Blades in pairs earth the breaker terminals of a 12 kV switch. Each pair swings 70° about a shaft and grips a fixed tongue.

- Datum: the shaft's axis and the pole's middle plane, with the switch closed.
- Tongue: 10 mm thick, from 180 to 220 mm out, with a bevelled edge that spreads the pair.
- The blade bolts to the flat face of a copper bar 26 mm out, 40 mm wide. The M10 bolt is 40 mm from the middle plane.
- An M8 bolt at 72 mm ties the pair over a spacer that keeps the inner faces 14 mm apart.
- An M8 bolt at 172 mm carries a 270 N spring with a rate of 54 N/mm. Its plate presses through two round studs 197 mm out, and is held by a 6 mm dowel at 107 mm, where it rests on a washer.
- Off the tongue, each blade must close in by 0.5 mm.
- Current: 31.5 kA for 4 s a pair; none in service.
- Dry room, greased contacts; 6,000 a year.

Both ends of this blade need a bend, so it is formed from 40 x 6 mm copper bar, then drilled and silver-plated. At an 8.5 mm hole a pair keeps 2 x 31.5 x 6 = 378 mm². That makes 31,500 / 378 = 83 A/mm², against about 100 that copper stands for 4 s.

The foot turns outward at a right angle and lies flat on the copper bar, with its 11 mm hole where a spanner can reach.

The inner face runs 2 mm clear of the tongue. A ridge 2 mm high, pressed across the blade 197 mm out, closes that gap and makes contact along a line. The hollow behind it takes the studs, so most of the spring's force arrives right over the contact: 270 x 65 / 90 = 195 N. The washer at the dowel takes the other 75 N.

To close in by 0.5 mm, the blade bends over the 100 mm between tie and spring bolt. That takes about 3 x 115,000 x 720 x 0.5 / 100³ = 124 N, and the spring, by then 1 mm longer, still gives 216 N.

Inside bend radii are 6 mm, one thickness. The same part, turned over, makes the other side of the pair.

The model, in OpenSCAD:

```openscad
// Earthing blade. The flute's back is the ridge that makes contact; the pressure plate's studs lie in it.
// x starts 8 mm behind the shaft's axis, which lies at x = EARTH_X; z counts from the pole's middle plane.

$fn = 96;

CLEAR_8 = 8.5;  // bolt holes
CLEAR_10 = 11;
EARTH_X = 8;
TONGUE_T = 10;
BAR_R = 1;
BLADE_T = 6;
BLADE_Y = TONGUE_T / 2 + BLADE_T;  // outer face, if the blade lay flat on the tongue
EAR_X = 25;
EARTH_W = 40;
SHAFT_FLAT = 11;  // from the axis
LINK_T = 15;
FOOT_L = 52;
FOOT_BOLT_Y = 40;
FOOT_X = EARTH_X + SHAFT_FLAT + LINK_T;
EARTH_TIE_X = 80;
DOWEL_X = 115;
EARTH_CLAMP_X = 180;
EARTH_TIP_X = 220;
DOWEL_D = 6;
RIDGE_X = EARTH_CLAMP_X + EAR_X;
RIDGE = 2;
RIDGE_FLANK = 25;
TIP_R = 3;
EARTH_BLADE_Y = BLADE_Y + RIDGE;  // outer face
MIDDLE = EARTH_BLADE_Y - BLADE_T / 2;
VEE = RIDGE + 1.5 * BLADE_T * (1 / cos(RIDGE_FLANK) - 1);
VEE_W = VEE / tan(RIDGE_FLANK);
EARTH_BLADE_PATH = [
    [EARTH_TIP_X, MIDDLE],
    [RIDGE_X + VEE_W, MIDDLE],
    [RIDGE_X, MIDDLE - VEE],
    [RIDGE_X - VEE_W, MIDDLE],
    [FOOT_X + BLADE_T / 2, MIDDLE],
    [FOOT_X + BLADE_T / 2, FOOT_L]
];

function heading(a, b) = atan2(b.y - a.y, b.x - a.x);

// Stations [x, z, heading] round the bend at b, between a and c
function bend(a, b, c, r) =
    let (
        u = (b - a) / norm(b - a),
        v = (c - b) / norm(c - b),
        turn = atan2(cross(u, v), u * v),
        side = sign(turn),
        centre = b - u * r * tan(abs(turn) / 2) + side * r * [-u.y, u.x],
        steps = ceil(abs(turn) * $fn / 360)
    )
    [for (i = [0 : steps])
        let (t = heading(a, b) + turn * i / steps)
        [centre.x + side * r * sin(t), centre.y - side * r * cos(t), t]];

function fillet_path(p, r) =
    let (n = len(p))
    concat(
        [[p[0].x, p[0].y, heading(p[0], p[1])]],
        [for (i = [1 : n - 2]) each bend(p[i - 1], p[i], p[i + 1], r)],
        [[p[n - 1].x, p[n - 1].y, heading(p[n - 2], p[n - 1])]]
    );

function rounded_rectangle(w, t, r, steps = 8) =
    let (corners = [[1, 1], [-1, 1], [-1, -1], [1, -1]])
    [for (i = [0 : 3], j = [0 : steps])
        let (a = 90 * (i + j / steps))
        [corners[i].x * (w / 2 - r) + r * cos(a),
         corners[i].y * (t / 2 - r) + r * sin(a)]];

// Sweeps a section along stations in the XZ plane
module sweep(section, stations) {
    n = len(section);
    m = len(stations);
    polyhedron(
        points = [for (s = stations, q = section)
            [s[0] - q.y * sin(s[2]), q.x, s[1] + q.y * cos(s[2])]],
        faces = concat(
            [[for (j = [0 : n - 1]) j]],
            [for (i = [0 : m - 2], j = [0 : n - 1])
                let (k = (j + 1) % n, a = i * n, b = a + n)
                each [[a + k, a + j, b + j], [a + k, b + j, b + k]]],
            [[for (j = [n - 1 : -1 : 0]) (m - 1) * n + j]]
        ),
        convexity = 6
    );
}

module tip_cutter() {
    translate([EARTH_TIP_X - TIP_R, 0, EARTH_BLADE_Y - TIP_R])
        rotate([90, 0, 0])
            linear_extrude(height = 2 * EARTH_W, center = true)
                difference() {
                    square(2 * TIP_R);
                    circle(TIP_R);
                }
}

module blade() {
    difference() {
        sweep(rounded_rectangle(EARTH_W, BLADE_T, BAR_R),
              fillet_path(EARTH_BLADE_PATH, 1.5 * BLADE_T));

        tip_cutter();

        for (x = [EARTH_TIE_X, EARTH_CLAMP_X])
            translate([x, 0, 0])
                cylinder(h = 2 * EARTH_BLADE_Y, d = CLEAR_8);

        translate([DOWEL_X, 0, 0])
            cylinder(h = 2 * EARTH_BLADE_Y, d = DOWEL_D);

        translate([0, 0, FOOT_BOLT_Y])
            rotate([0, 90, 0])
                cylinder(h = 2 * FOOT_X, d = CLEAR_10);
    }
}

blade();
```
